A 10 kg drone stands on two legs that must pull out by hand for packing. This part holds the right one on the upright side of the chassis, where four M3 threads form a rectangle 48 mm long and 26.5 mm high. From that rectangle's centre, the leg's axis starts 16 mm out and 14 mm up, and runs to a foot 43 mm ahead, 88 mm out and 272 mm down. The leg is a 25 mm carbon tube whose end lies 12 mm down that axis; it has a notch 4.2 mm wide and 5 mm deep in the aft side of its end, and 33 mm further down two sprung 8 mm buttons, fore and aft, that reach 16.5 mm from the axis and are rounded 2 mm at their tips. Allow a 3 g landing; 150 a year.

The leg slants in two directions, which would mean awkward set-ups on a mill and a complex mould. Sintered PA12 doesn't care, so I print it and paint it.

A pad 60 × 38 mm and 6 mm thick bolts to the chassis, and a 25 mm wide block joins it to the socket. The socket is 60 mm long with a 25.2 mm bore and takes 48 mm of leg. It is 30 mm across, swelling to 34 mm round the buttons. A 4 mm key at the bottom of the bore enters the notch, so the leg goes in one way only. The bore leaves the leg only 0.1 mm a side; sintering can make it 0.3 mm too narrow, which is 0.1 mm less than the leg, and paint takes more, so a bore left like that could jam the leg. I therefore have the bore kept bare of paint, and sanded out to 25.2 mm wherever it comes out narrower, right down to its floor: the leg then has its 0.1 mm a side and pulls out by hand. The key can come out 4.3 mm wide, too wide for the notch: keep it bare too, and file it down to 4 mm.

Two 8.3 mm holes catch the buttons. They can come out at 8 mm, which leaves the buttons no play, so keep paint out of them and drill them out to 8.3 mm. Round each a finger's dish is cut to 1 mm short of the bore, so the button stands out 2.9 mm and can be pinched.

In a 3 g landing each leg takes about 147 N, 88 mm out: 13 N m. The lower screws, 32 mm under the pad's top edge, then pull about 200 N each.

The model, in FreeCAD:

```python
"""Right leg socket, in the drone's frame: x aft, y to the right, z up.

The centre of the rectangle of threads is at (26, 82, 49.75).
"""

import math
import FreeCAD as App
import Part
from FreeCAD import Vector

M3_CLEAR = 3.4
GLUE_GAP = 0.1
PRINT_GAP = 0.3
PLATE_Z = 16
PLATE_T = 3.04
PLATE_SPACER = 8
PLATE_TOP = PLATE_Z + PLATE_T
BELLY_T = 1.52
BELLY_Z = PLATE_TOP + PLATE_SPACER
CHASSIS_Z = BELLY_Z + BELLY_T
BODY_Y = 82
KEY_W = 4
KEY_H = 2.5
KEY_L = 4
LEG_TOP = Vector(26, 98, 64)
LEG_FOOT = Vector(-17, 170, -222)
LEG_D = 25
LEG_SOCKET_D, LEG_SOCKET_L = 34, 60
LEG_PAD, LEG_RIBS, LEG_ROWS, LEG_STOP = (60, 6, 38), (2, 50), (36.5, 63), 12
LEG_SCREWS = [(x, z) for x in LEG_RIBS for z in LEG_ROWS]
BUTTON_AT = 45
BUTTON_D = 8
DISH_R, DISH_FLOOR = 12, 13.6  # a finger's dish round each button, 1 mm short of the socket's bore
TEE_STOP = 14
FAR = 100  # beyond any wall
X, Y, Z = Vector(1, 0, 0), Vector(0, 1, 0), Vector(0, 0, 1)


def revolved(outline):
    """A turned shape from its half section: (radius, z) corners."""
    points = [Vector(r, 0, z) for r, z in outline]
    return Part.Face(Part.makePolygon(points + points[:1])).revolve(Vector(0, 0, 0), Z, 360)


def keyed_seat(d):
    """The room for a tube whose end lies on z = 0, with a key left standing at +x."""
    room = Part.makeCylinder(d / 2 + GLUE_GAP, FAR)
    key = Part.makeBox(2 * KEY_H, KEY_W, 2 * KEY_L, Vector(d / 2 - KEY_H, -KEY_W / 2, -KEY_L))
    return room.cut(key)


def along_leg(z, rotation=App.Rotation()):
    """A place on the leg's axis, z above the tube's lower end."""
    return LEG_TUBE * App.Placement(Vector(0, 0, z), rotation)


LEG_WAY = LEG_FOOT - LEG_TOP
LEG_L, BUTTON_Z = LEG_WAY.Length - LEG_STOP - TEE_STOP, LEG_WAY.Length - BUTTON_AT - TEE_STOP
LEG_RAKE = math.degrees(math.asin(-LEG_WAY.x / LEG_WAY.Length))
LEG_SPLAY = math.degrees(math.atan2(LEG_WAY.y, -LEG_WAY.z))
LEG_TUBE = (App.Placement(LEG_FOOT, App.Rotation(X, LEG_SPLAY) * App.Rotation(Y, LEG_RAKE))
            * App.Placement(Vector(0, 0, TEE_STOP), App.Rotation()))  # the right one's lower end

pad = Part.makeBox(*LEG_PAD, Vector(LEG_TOP.x - LEG_PAD[0] / 2, BODY_Y, CHASSIS_Z + 2))
block = Part.makeBox(LEG_D, LEG_TOP.y - BODY_Y + 4, LEG_PAD[2] - 6, Vector(LEG_TOP.x - LEG_D / 2, BODY_Y, CHASSIS_Z + 2))
sleeve = revolved([(0, 0), (LEG_SOCKET_D / 2 - 6, 0), (LEG_SOCKET_D / 2 - 2, 4), (LEG_SOCKET_D / 2 - 2, 0.6 * LEG_SOCKET_L), (LEG_SOCKET_D / 2, 0.6 * LEG_SOCKET_L),
                   (LEG_SOCKET_D / 2, LEG_SOCKET_L - 3), (LEG_SOCKET_D / 2 - 2, LEG_SOCKET_L), (0, LEG_SOCKET_L)])
sleeve = sleeve.transformed(App.Placement(LEG_TOP, App.Rotation(Z, LEG_WAY)).toMatrix())
socket = pad.fuse([block, sleeve]).removeSplitter()

# kept bare of paint; the bore is sanded out to 25.2, the key filed to 4
seat = keyed_seat(LEG_D).transformed(along_leg(LEG_L, App.Rotation(X, 180)).toMatrix())
socket = socket.cut(seat)

buttons = [Part.makeCylinder((BUTTON_D + PRINT_GAP) / 2, 2 * LEG_SOCKET_D, Vector(-LEG_SOCKET_D, 0, 0), X)]
for side in (-1, 1):
    buttons.append(Part.makeCylinder(DISH_R, LEG_SOCKET_D, Vector(side * (DISH_FLOOR + DISH_R), -LEG_SOCKET_D / 2, 0), Y))
for cutter in buttons:
    socket = socket.cut(cutter.transformed(along_leg(BUTTON_Z).toMatrix()))

screws = [Part.makeCylinder(M3_CLEAR / 2, 2 * LEG_PAD[1], Vector(x, BODY_Y, z), Y) for x, z in LEG_SCREWS]
socket = socket.cut(screws).removeSplitter()

result = socket
Part.show(result)
```
